- Function: lock a drone's folding arm by drawing the two halves of its hinge together, by hand, with wet gloves on.
- Distances x run from the fold pivot toward the motor.
- Hinge halves: together they form a right-hand thread of 42 x 6 mm, 1.4 mm deep, from x = 11 to 29, then a cone from 39.2 mm to 36.6 mm at x = 46. One half then tapers on, by x = 56, to a 34 mm bush that ends at x = 66.
- Stop: the hinge's lugs end at x = 7, and the nut must not touch them when tight.
- Tube: 30 mm carbon fibre beyond the bush. Unlocked, the nut slides back along it and stays captive.
- The joint carries 41 N m of bending in a full climb.
- Dust, pesticides, daily hosing, 0 to 45 °C.
- Make 18,000 a year.

The cone does the locking, and the thread only draws it up. When the cones touch, the nut's mouth is at x = 10, which leaves 3 mm of travel before the lugs. That travel would close the cone by 0.46 mm, a reserve for moulding scatter and wear.

The nut is 62 mm long. Its far end narrows to a 30.3 mm bore that rides on the tube and steadies that end as it slides. The mouth is 48 mm across. Twenty-four flutes and a knurled neck give the grip.

PA6-GF30 is moulded with a plain bore, and the thread is chased on a lathe, which saves an unscrewing core. It is 12 mm long, two turns, with 0.2 mm of radial play so that the cone centres the nut. A 10 mm relief behind it lets the tool run out and clears the end of the hinge's thread over the reserve travel.

The part in FreeCAD (millimetres):

```python
"""Sleeve nut."""

import math
import FreeCAD as App
import Part
from FreeCAD import Vector

CORE_DRAFT = math.tan(math.radians(0.6))
NUT_GAP = 3
BUTT_X = 7
THREAD_END = 29
CONE_END = 46
PAD_END = 56
THREAD_D = 42
THREAD_PITCH = 6
THREAD_DEPTH = 1.4
THREAD_FLANK = 30
GROOVE_X, NUT_SEAT = BUTT_X - 0.5, BUTT_X + NUT_GAP  # where the hinge's groove starts, toward the nut's +x, and where the nut's mouth stands as its cone touches
CONE_D = (THREAD_D - 2 * THREAD_DEPTH, 36.6)  # NUT_GAP of further travel closes it by 0.46
NUT_THREAD_L, NUT_RELIEF, NUT_GROOVE_FLOOR, THREAD_PLAY = 12, 10, 3, 0.2
NUT_MINOR, NUT_MAJOR = (d + 2 * THREAD_PLAY for d in (CONE_D[0], THREAD_D))
SOCKET_D = 34
TUBE_D = 30
NUT_L, NUT_D, NUT_NECK_D, NUT_FLUTES, NUT_KNURLS = 62, (48, 46.6), 39, 24, 36
ORIGIN, X_AXIS, Z_AXIS = Vector(0, 0, 0), Vector(1, 0, 0), Vector(0, 0, 1)


def tapered_block(bottom, top):
    """A block with flat sides between two rectangles, each given as (z, x0, x1, half width in y)."""
    (z0, a0, a1, w0), (z1, b0, b1, w1) = bottom, top
    wedge = Part.makeWedge(a0, z0, -w0, -w1, b0, a1, z1, w0, w1, b1)
    return wedge.rotated(ORIGIN, X_AXIS, 90)


def polar(shape, count):
    """Copies of a shape, evenly spaced about z."""
    return [shape.rotated(ORIGIN, Z_AXIS, 360 / count * k) for k in range(count)]


def turned(*profile):
    """A solid of revolution from (radius, place along the axis) points."""
    points = [Vector(r, 0, z) for r, z in profile]
    return Part.Face(Part.makePolygon(points + points[:1])).revolve(ORIGIN, Z_AXIS, 360)


def helical_groove(floor_r, floor_w, open_r, first, half_turns, start, pitch=THREAD_PITCH, flank=THREAD_FLANK):
    """A thread's right-hand groove about z, in half turns from an angle on; start is its height at angle 0."""
    floor, mouth = floor_w / 2, floor_w / 2 + abs(open_r - floor_r) * math.tan(math.radians(flank))
    points = [Vector(floor_r, 0, -floor), Vector(open_r, 0, -mouth), Vector(open_r, 0, mouth), Vector(floor_r, 0, floor)]
    section = Part.makePolygon(points + points[:1])
    half = Part.makeHelix(pitch, pitch / 2, floor_r)
    edges = []
    for k in range(half_turns):
        edges += half.rotated(ORIGIN, Z_AXIS, 180 * k).translated(Vector(0, 0, pitch / 2 * k)).Edges
    groove = Part.Wire(edges).makePipeShell([section], True, True)
    return groove.rotated(ORIGIN, Z_AXIS, first).translated(Vector(0, 0, start + pitch * first / 360))


def sleeve_nut_bore():
    """The nut's inside as (radius, z): the thread's minor diameter, its relief, the cone, and the neck that rides on the tube."""
    minor, major, neck, cone_start = NUT_MINOR / 2, NUT_MAJOR / 2, TUBE_D / 2 + 0.15, NUT_THREAD_L + NUT_RELIEF
    slope = (CONE_D[0] - CONE_D[1]) / 2 / (CONE_END - THREAD_END)
    cone = CONE_D[0] / 2 - slope * (NUT_SEAT + cone_start - THREAD_END)
    threaded = [(major, 0), (minor, major - minor), (minor, NUT_THREAD_L), (major, NUT_THREAD_L), (major, cone_start)]
    return [*threaded, (cone, cone_start), (CONE_D[1] / 2, CONE_END - NUT_SEAT), (SOCKET_D / 2 + 0.6, PAD_END - NUT_SEAT), (SOCKET_D / 2 + 0.2, NUT_L - 2.5), (neck, NUT_L - 2.5), (neck, NUT_L)]


def sleeve_nut_form():
    mouth, shoulder, neck = NUT_D[0] / 2, NUT_D[1] / 2, NUT_NECK_D / 2
    nut = turned(*sleeve_nut_bore(), (neck - 1, NUT_L), (neck - 0.1, NUT_L - 1), (neck + 0.6, NUT_L - 10), (shoulder, NUT_L - 24), (mouth, 0))
    flute = tapered_block((4, mouth - 0.7, mouth + 1, 1), (NUT_L - 14, shoulder - 1.3, mouth + 1, 1.5))
    nut = nut.cut(polar(flute, NUT_FLUTES))
    draft = CORE_DRAFT * 8
    knurl = tapered_block((NUT_L - 8, neck - 0.5 + draft, neck + 1 - draft, 0.7 - draft), (NUT_L, neck - 0.5, neck + 1, 0.7))
    return nut.cut(polar(knurl, NUT_KNURLS))


def make_sleeve_nut():
    """z runs from the nut's mouth toward the motor. The thread is chased, as no core is screwed out here, and so has a relief"""
    first = GROOVE_X + THREAD_PITCH / 2 - NUT_SEAT
    groove = helical_groove(NUT_MAJOR / 2 - 0.01, NUT_GROOVE_FLOOR, NUT_MINOR / 2 - 0.3, -200, 7, first)
    return sleeve_nut_form().cut(groove)


result = make_sleeve_nut()
Part.show(result)
```
